Design the drive wheel body for a 9 kg robotic mower; the tyre, steel driver and cap already exist. z runs outward from the wheel's inner face, and the body may be up to 46 mm wide.

- Driver: a hexagon 16 mm across flats from z = 8 to 26, with a flange 20 mm across from z = 8 to 11. A 25 mm washer clamps it at z = 26.
- Tyre: 200 mm outside, stretched over a 176 mm rim. It has 18 grooves, 2 mm wide, and six hooks that grip behind the rim at z = 0.
- Cap: 41 mm across, seated at z = 37. Two opposite hooks, 8 mm wide at 19 mm radius, catch under a face at z = 23.

Peak torque is 6 N·m, and one wheel may carry 90 N. It works in wet grass, sun and grit. Yearly need: 60,000.

At 60,000 a year the body is injection moulded, in black, UV-stabilised PP-GF30, which is stiff and takes up hardly any water; without the stabiliser, the sun would make it brittle. It is moulded round the steel driver, so there is no press fit to work loose. On the driver's six flats, 15 mm long, 6 N·m gives about 6 MPa on average. A 25.2 mm boss leaves 3.4 mm of plastic over the hexagon's corners.

Six spokes, 21 mm wide, join the hub to the rim. They are hollow from behind with 3 mm walls, because solid spokes would sink and cool slowly. Ribs tie the boss to the hub and stiffen the rim.

The rim carries 18 keys, 2 mm wide, for the tyre's grooves: 6 N·m at 88 mm is 68 N, shared among them. Its inner edge is left free for the tyre's hooks. In the hub, a 3 mm floor from z = 23 to 26 takes the washer on top. Two slots let the cap's hooks catch beneath it.

CAD program (CadQuery, mm):

```python
"""Wheel."""

import math
import cadquery as cq

WALL = 3
WHEEL_WIDTH = 42
RIM_R = 88
RING_R = 76.5
BARREL_R = 70
HUB_R = 24
SPOKES, SPOKE_WIDTH, SPOKE_FOOT, SPOKE_TOP = 6, 21, 20, 39
LUGS = 18
HUB_CAP_TOP = 39
HUB_FLOOR = 26
HUB_END = 8
CAP_SEAT_R = 19.5
CAP_HOOK_R = 19
CAP_HOOK_WIDTH = 8
HUB_BOSS_D, HUB_INSERT_FLATS, HUB_INSERT_FLANGE = 25.2, 16, (20, 3)


def slope(degrees):
    return math.tan(math.radians(degrees))


def turned(*corners):
    """A polygon revolved about the z axis; its corners are (radius, height)."""
    return cq.Workplane("XZ").polyline(corners).close().revolve(360, (0, 0, 0), (0, 1, 0))


def around(count, shape, start=0):
    """Copies of a shape, evenly spaced about the z axis."""
    turns = [cq.Location((0, 0, 0), (0, 0, 1), start + i * 360 / count) for i in range(count)]
    return cq.Workplane(obj=cq.Compound.makeCompound([shape.val().moved(turn) for turn in turns]))


def peg(d, root, tip, draft=1.0):
    """A drafted boss or pocket, d across at its tip."""
    height = abs(tip - root)
    cone = cq.Solid.makeCone(d / 2 + height * slope(draft), d / 2, height, cq.Vector(0, 0, root), cq.Vector(0, 0, tip - root))
    return cq.Workplane(obj=cone)


def fin(start, end, thick, root, tip, draft=0.6):
    """A drafted rib or slot along x, thick at its tip."""
    length, wide = end - start, abs(tip - root) * slope(draft)
    return (
        cq.Workplane("XY", origin=((start + end) / 2, 0, root))
        .rect(length + 2 * wide, thick + 2 * wide)
        .workplane(offset=tip - root)
        .rect(length, thick)
        .loft(ruled=True)
    )


def spoke(inset):
    """One spoke along x, or the hollow behind it."""
    shapes = []
    for r, top, width in ((HUB_R - 4, SPOKE_TOP - 3, SPOKE_WIDTH - 1), (BARREL_R + 1.5, SPOKE_TOP, SPOKE_WIDTH)):
        half = width / 2 - inset
        shape = (
            cq.Sketch()
            .polygon([(-half, SPOKE_FOOT), (half, SPOKE_FOOT), (half - 2, top - inset), (2 - half, top - inset), (-half, SPOKE_FOOT)])
            .vertices(">Y")
            .fillet(6.5 - inset)
        )
        shapes.append(shape.moved(cq.Location((0, 0, r))))
    return cq.Workplane("YZ").placeSketch(*shapes).loft(ruled=True)


def hub_insert_body():
    base = cq.Workplane("XY", origin=(0, 0, HUB_END))
    flange = base.circle(HUB_INSERT_FLANGE[0] / 2).extrude(HUB_INSERT_FLANGE[1], combine=False)
    return (
        cq.Workplane("XY", origin=(0, 0, HUB_END))
        .polygon(6, HUB_INSERT_FLATS / math.cos(math.pi / 6))
        .extrude(HUB_FLOOR - HUB_END)
        .union(flange)
    )


def make_wheel():
    top, seat = WHEEL_WIDTH, HUB_CAP_TOP - 2
    between = turned((CAP_SEAT_R + 3, SPOKE_FOOT), (BARREL_R - 0.1, SPOKE_FOOT), (BARREL_R - 0.4, top), (CAP_SEAT_R + 3.4, top))

    # ribs in the rim
    ribs = around(SPOKES, fin(BARREL_R + 2, RIM_R - 2, 1.6, top - 3, SPOKE_FOOT)).intersect(
        turned((0, 0), (RIM_R, 0), (RIM_R - 1, top - 10), (BARREL_R + 3, top - 3), (0, top - 3))
    )
    rim = turned(
        (RIM_R, 0), (RIM_R - 0.6, top - 9), (RING_R, top - 3), (RING_R - 0.2, top - 0.6), (RING_R - 0.8, top),
        (BARREL_R + 2, top), (BARREL_R + 0.6, top - 1.6), (BARREL_R, SPOKE_FOOT),
        (BARREL_R + 2.4, SPOKE_FOOT), (BARREL_R + 3.1, top - 4.2), (RIM_R - 3.4, top - 10.8), (RIM_R - 2.6, 0),
    )

    # the groove along each spoke
    groove = fin(-17, 17, 1.6, 1, -0.9, 35).val().moved(cq.Location((47, 0, SPOKE_TOP - 1.2), (0, 1, 0), -3.3))

    # slots for the cap's hooks
    hook_slot = cq.Workplane("XY", origin=(CAP_HOOK_R - 1.1, 0, HUB_FLOOR - WALL / 2)).box(2.2, CAP_HOOK_WIDTH + 0.4, WALL)

    return (
        rim.union(ribs)
        .union(around(SPOKES, spoke(0)))
        .union(peg(2 * HUB_R - 2, SPOKE_FOOT, seat, 1))
        .cut(around(SPOKES, spoke(WALL).intersect(between)))
        .cut(around(SPOKES, cq.Workplane(obj=groove)))
        .cut(peg(2 * CAP_SEAT_R + 1.4, SPOKE_FOOT, HUB_FLOOR - WALL, 2))
        .union(peg(HUB_BOSS_D, HUB_FLOOR - 2, 0, 0.6))
        .cut(peg(HUB_INSERT_FLANGE[0], 0, HUB_END, 0.6))
        # ribs at the hub
        .union(around(SPOKES, fin(HUB_BOSS_D / 2 - 1, CAP_SEAT_R + 2, 1.8, HUB_FLOOR - 2, SPOKE_FOOT)))
        # keys for the tyre
        .union(around(LUGS, fin(RIM_R - 1, RIM_R + 1, 2, 0, top - 12), 180 / LUGS))
        .cut(peg(2 * CAP_SEAT_R + 0.1, seat, HUB_FLOOR))
        .cut(around(2, hook_slot, 90))
        .cut(hub_insert_body())
    )


result = make_wheel()
```
